In a servo's gearbox, one steel pin carries two gears. Its ends sit in glass-filled nylon housings, which creep if a thin pin presses on them directly. A bush at each end has to spread the load.

- Pin: Ø2, hardened and ground, 0 to 0.002 under size. It stands still and is pushed in by hand. At the upper end it enters 1.7 mm; at the lower end it passes right through.
- Load: 120 N sideways at stall, at the worse end.
- Housing: a round boss of Ø6.2 that must keep at least 1 mm of wall. The bush is pressed in and can't be turned or pulled out in service.
- The end of a turning gear runs 0.4 mm from the boss face. It should rub on the bush, not the nylon, with 0.1 mm of end play.
- 100,000 a year, two per servo.

Doubling the pin's width halves the pressure on the nylon. With an outside diameter of 4 mm and about 1.1 mm of full contact in the seat, 120 / (4 × 1.1) = 27 MPa; the bare pin would give 55 MPa over the same length. The boss keeps 1.1 mm of wall.

The bush is 2 mm long. Pressed 1.7 mm deep, it stands 0.3 mm proud, so the gear's end meets metal and keeps its 0.1 mm of play.

It is turned from free-cutting brass rod, which suits both the quantity and a greased rubbing face, and knurled outside to grip its seat. The bore is reamed to 2.005 mm: the pin slides in by hand and hardly tilts. All edges have 0.3 mm chamfers. They start the bush in its seat and the pin in its bore, and because both ends are alike, it can't be fitted the wrong way round.

CAD program (CadQuery, mm):

```python
"""Pin bush."""

import cadquery as cq

LEAD_IN = 0.3
PIN_1_D = 2
BUSH_PLAY = 0.005
BUSH_L = 2
BUSH_WALL = 1
pin_d = PIN_1_D

result = (
    cq.Workplane("XY")
    .circle(pin_d / 2 + BUSH_WALL)
    .circle((pin_d + BUSH_PLAY) / 2)
    .extrude(BUSH_L)
    .edges("%CIRCLE")
    .chamfer(LEAD_IN)
)
```
